Stacked 108 high, this 0.5 mm sheet forms the fixed magnetic circuit of a two-phase, 200-step motor; 10.8 million are needed a year, along with 8.8 million toothed rotor sheets of 33.84 mm diameter. From the motor's axis, it faces 50 rotor teeth across a 0.08 mm gap and carries eight coils at 45°, each 7.5 mm wide inside, 12.5 mm outside and reaching from 19 to 24 mm, over 0.2 mm of insulation and wound in place from the bore. Four M3 screws pass at 25.4 mm by 15.9 mm from the axis, screw heads of 8.5 mm must pass the corners on a 47.14 mm square, and the section is limited to 57 mm square.

Both kinds of sheet can come from one progressive die, with the rotor sheet taken from this one's bore, so I use a common strip of M400-50A with bonding varnish. The stack is honed to 34 mm afterwards, because a parting cut can't leave a true 0.08 mm gap.

Eight poles at 45° stand 6.25 rotor pitches apart, which gives the quarter-pitch step. Each has six teeth, 0.84 mm wide with 1.3 mm gaps. Together they make 5.0 mm of tooth, so the 7 mm pole behind them isn't the bottleneck, nor is the yoke, at least 3.1 mm thick for half the flux. The shoes leave about 1.8 mm between them for winding.

The corners are notched for the mounting screws. There are eight screw holes instead of four, so a sheet fits in any quarter turn and thickness errors in the strip can be spread. The thinnest web, beside a hole, is 0.86 mm, still wider than the sheet is thick.

The part in FreeCAD (millimetres):

```python
"""Stator lamination."""

from math import asin, atan2, cos, degrees, hypot, radians, sin, tan
import FreeCAD as App
import Part
from FreeCAD import Vector

WIDTH = 56
LOBE = 37.5
STACK_CORNER, STACK_NOTCH = 2, 5
TIE_CIRCLE, TIE_ANGLE = 60, 32
TIE_X, TIE_Y = TIE_CIRCLE / 2 * cos(radians(TIE_ANGLE)), TIE_CIRCLE / 2 * sin(radians(TIE_ANGLE))
TIES = [(-TIE_X, TIE_Y), (TIE_X, TIE_Y), (TIE_X, -TIE_Y), (-TIE_X, -TIE_Y)]
TIE_HOLE = 3.4
SHEET = 0.5
BORE = 34
POLES, POLE_W, POLE_TEETH = 8, 7, 6
SHOE_ROOT, SHOE_TIP, SLOT_BACK, SLOT_CORNER = 18.6, 18.4, 24.3, 0.8
TEETH, TOOTH_GAP, TOOTH_DEPTH = 50, 1.3, 0.7
PITCH, HALF_POLE = 360 / TEETH, 180 / POLES
SHOE_ANGLE = POLE_TEETH * PITCH / 2 - degrees(asin(TOOTH_GAP / BORE))  # from a pole's middle to its tip
ORIGIN, Z_AXIS = Vector(0, 0, 0), Vector(0, 0, 1)


def slope(depth, angle):
    return depth * tan(radians(angle))


def polar(radius, angle):
    return Vector(radius * cos(radians(angle)), radius * sin(radians(angle)), 0)


def upright_edges(shape):
    return [edge for edge in shape.Edges if abs(edge.tangentAt(edge.FirstParameter).z) > 0.99]


def outline(corner, notch):
    """The square body with its corners notched for the mounting screws."""
    body = Part.makeBox(WIDTH, LOBE, SHEET, Vector(-WIDTH / 2, -LOBE / 2, 0))
    body = body.fuse(Part.makeBox(LOBE, WIDTH, SHEET, Vector(-LOBE / 2, -WIDTH / 2, 0))).removeSplitter()

    def in_notch(edge):
        centre = edge.CenterOfMass
        return max(abs(centre.x), abs(centre.y)) < LOBE / 2 + 1

    body = body.makeFillet(corner, [edge for edge in upright_edges(body) if not in_notch(edge)])
    return body.makeFillet(notch, [edge for edge in upright_edges(body) if in_notch(edge)])


def slot_corners():
    """Half a winding slot beside the pole on +x: shoe tip, shoe root, and the corner at the yoke."""
    return [polar(SHOE_TIP, SHOE_ANGLE), Vector(SHOE_ROOT, POLE_W / 2, 0),
            Vector(SLOT_BACK / cos(radians(HALF_POLE)) - slope(POLE_W / 2, HALF_POLE), POLE_W / 2, 0)]


def across_slot(point):
    """The like point on the next pole."""
    return polar(hypot(point.x, point.y), 360 / POLES - degrees(atan2(point.y, point.x)))


def winding_slot():
    """A winding slot with its mouth, open to the middle of the bore."""
    near = slot_corners()
    points = [ORIGIN, *near, *[across_slot(point) for point in reversed(near)], ORIGIN]
    slot = Part.Face(Part.makePolygon(points)).extrude(Vector(0, 0, SHEET))
    return slot.makeFillet(
        SLOT_CORNER, [edge for edge in upright_edges(slot) if edge.CenterOfMass.Length > SHOE_ROOT])


def tooth_gap():
    """A round-bottomed gap between two teeth, on +x."""
    half = TOOTH_GAP / 2
    inner, outer = BORE / 2 - TOOTH_DEPTH, BORE / 2 + TOOTH_DEPTH
    a, b = Vector(inner, -half, 0), Vector(outer - half, -half, 0)
    c, d = Vector(outer - half, half, 0), Vector(inner, half, 0)
    wire = Part.Wire([
        Part.LineSegment(a, b).toShape(),
        Part.Arc(b, Vector(outer, 0, 0), c).toShape(),
        Part.LineSegment(c, d).toShape(),
        Part.LineSegment(d, a).toShape(),
    ])
    return Part.Face(wire).extrude(Vector(0, 0, SHEET))


lamination = outline(STACK_CORNER, STACK_NOTCH).cut(Part.makeCylinder(BORE / 2, SHEET))
for x, y in TIES + [(y, x) for x, y in TIES]:  # eight holes: it stacks any way round
    lamination = lamination.cut(Part.makeCylinder(TIE_HOLE / 2, SHEET, Vector(x, y, 0)))

slot = winding_slot()
gap = tooth_gap()
tooth_gaps = Part.makeCompound([
    gap.rotated(ORIGIN, Z_AXIS, (1 - POLE_TEETH / 2 + i) * PITCH) for i in range(POLE_TEETH - 1)
])
for pole in range(POLES):
    angle = pole * 360 / POLES
    lamination = lamination.cut(slot.rotated(ORIGIN, Z_AXIS, angle))
    lamination = lamination.cut(tooth_gaps.rotated(ORIGIN, Z_AXIS, angle))

result = lamination
Part.show(result)
```
